Please design the thumb half of a toy boxer's right glove. The other half closes it along a flat seam that holds the wrist's axis.

Measured from the cuff, on that axis:

- The wrist shaft enters with a 3.4 mm square, 3.2 mm long, followed by a round head, 6 mm across and 1.4 mm long. The glove must turn with the shaft and not pull off.
- The forearm ends 0.3 mm behind the cuff.
- The other half brings two pegs for 2.6 mm holes, 5 mm long. One is 18.5 mm forward and 2.6 mm to one side of the axis, the other 10.5 mm forward and 4.6 mm to the opposite side.
- It presses on a rival with about 2 N at the hardest push, and sometimes on a finger, so it must be blunt.
- It rides at the end of a light arm: keep the mass low.
- 60,000 a year, assembled by a child.

Low mass at the end of the arm decides the build: a hollow ABS fist with 1.7 mm walls, moulded with its parting at the seam. It is about 25 mm long, and its outline has corners of 4.4 mm radius, so it strikes with a blunt face. A raised band guards the knuckles.

The shaft is trapped as the halves close. Round the shaft the cuff's wall is thickened inward to 3 mm, and has half of a square opening, 0.06 mm wider than the shaft's square. The flats turn the glove, and the shaft's head lies in front of the wall and can't pass back through it.

Two 5 mm bosses stand up to the seam with 2.6 mm holes, 7 mm deep, so the 5 mm pegs never bottom before the seam shuts. The thumb stands out to 14.5 mm from the seam, nail included, and is cored from inside, so it doesn't become a thick lump that sinks.

CAD program (CadQuery, mm):

```python
"""Right glove."""

import math
import cadquery as cq

DRAFT = 1.0  # degrees on walls
PIN_DRAFT = 0.6  # degrees on pins and their holes, which taper alike
WRIST_KEY = 3.4
GLOVE_PEGS = [(-18.5, 2.6), (-10.5, -4.6)]


def box(a0, a1, b0, b1):
    return [(a0, b0), (a1, b0), (a1, b1), (a0, b1)]


def contour(outline, h, r=0.0, inset=0.0):
    """An outline at height h, moved in by inset, with corner radius r."""
    points = [cq.Vector(*p) for p in outline]
    hand = math.copysign(1, sum(a.cross(b).z for a, b in zip(points, points[1:] + points[:1])))
    corners = []
    for k, p in enumerate(points):
        before, after = p - points[k - 1], points[(k + 1) % len(points)] - p
        a, b = before.normalized(), after.normalized()
        tip = p + cq.Vector(-a.y - b.y, a.x + b.x) * (hand * inset / (1 + a.dot(b)))
        if not r:
            corners.append([tip])
            continue
        half = math.acos(max(-1, min(1, a.dot(b)))) / 2
        radius = min(r, 0.45 * min(before.Length, after.Length) / math.tan(half))
        radius = max(radius - math.copysign(1, a.cross(b).z * hand) * inset, 0.15)
        reach = radius * math.tan(half)
        middle = tip + (b - a).normalized() * (radius / math.cos(half) - radius)
        corners.append([tip - a * reach, middle, tip + b * reach])

    start = corners[0][0]
    wire = cq.Workplane("YZ", origin=(h, 0, 0)).moveTo(start.x, start.y)
    for k, corner in enumerate(corners):
        if k:
            wire = wire.lineTo(corner[0].x, corner[0].y)
        if len(corner) == 3:
            wire = wire.threePointArc((corner[1].x, corner[1].y), (corner[2].x, corner[2].y))
    return wire.close().val()


def skin(rows, r, inset=0.0, ruled=False):
    """A sculpted body, lofted through rows of (height, outline) or (height, outline, inset)."""
    wires = [contour(row[1], row[0], r, inset + sum(row[2:])) for row in rows]
    return cq.Workplane(obj=cq.Solid.makeLoft(wires, ruled))


def slab(outline, root, tip, r=0.8, edge=0.0, draft=DRAFT):
    """An outline extruded with draft from root to tip."""
    inset = (abs(tip - root) - edge) * math.tan(math.radians(draft))
    rows = [(root, outline, 0), (tip, outline, inset + edge)]
    if edge:
        rows.append((tip - math.copysign(edge, tip - root), outline, inset))
    return skin(sorted(rows), r, ruled=True)


def boss(at, d, root, tip, draft=DRAFT):
    """A round boss that narrows from root to tip."""
    depth = abs(tip - root)
    end = d / 2 - depth * math.tan(math.radians(draft))
    way = math.copysign(1, tip - root)
    return cq.Workplane(obj=cq.Solid.makeCone(d / 2, end, depth, cq.Vector(root, *at), cq.Vector(way, 0, 0)))


GLOVE_ROWS = [(0, 0, 0), (3.8, -0.15, 0.25), (7, -0.7, 0.7), (9.5, -3.4, 1.35), (11.1, -7, 2.4)]  # x, cuff, inset


def glove_rows(rows=GLOVE_ROWS):
    return [(x, [(cuff, -8), (-10, -10.4), (-21.4, -10), (-25.4, 1), (-21, 10.2), (-11.6, 10.6), (cuff, 7.2)], inset) for x, cuff, inset in rows]


def glove_room(wall):
    return skin(glove_rows([*GLOVE_ROWS[:3], (9.2, -4.4, 1.35)]), 4.4, wall)


def glove_half():
    """The +x half of a fist: palm up, cuff at the origin."""
    band = [(-19.4, -11.2), (-23.4, -10.6), (-24.8, -5.4), (-18.4, -1.6), (-15.4, -4.4)]
    key = WRIST_KEY / 2 + 0.03
    half = (
        skin(glove_rows(), 4.4)
        .union(skin([(0, band), (8, band, 0.3), (11, band, 0.6), (11.8, band, 1.2)], 1.8, ruled=True))  # knuckle guard
        .cut(glove_room(1.7))
        .union(slab(box(-3.05, -1, -3.6, 3.6), 8.6, 0, r=0, draft=0.6).intersect(glove_room(1.2)))
        .cut(cq.Workplane("YZ").moveTo(-1.5, 0).rect(5, 2 * key).extrude(key))
    )
    for at in GLOVE_PEGS:
        half = half.union(boss(at, 5, 10, 0))
    return half


def make_left_glove():
    thumb = [(-3.4, -0.4), (-16.6, -1), (-17.4, 7), (-11, 8.4), (-3.6, 6)]
    body = skin([(5.6, thumb), (11.2, thumb, 0.25), (13.2, thumb, 0.9), (14, thumb, 1.8)], 2.8)
    glove = (
        glove_half()
        .union(body.cut(glove_room(1)))
        .cut(slab(box(-14.6, -7, 1.4, 5.4), 8, 12.2, r=1.2))
        .union(slab(box(-8.8, -5.2, 1.2, 4.6), 13, 14.5, edge=0.3))  # thumb nail
        .union(slab(box(-7.2, -2.8, -5.6, -1.6), 8.2, 11.6, edge=0.5))  # cuff tab
        .cut(slab(box(-5.9, -2, -4.2, -3), 11.6, 11, r=0.3))
    )
    for at in GLOVE_PEGS:
        glove = glove.cut(boss(at, 2.6, 0, 7, PIN_DRAFT))
    return glove


part = make_left_glove()

result = part.mirror("YZ")
```
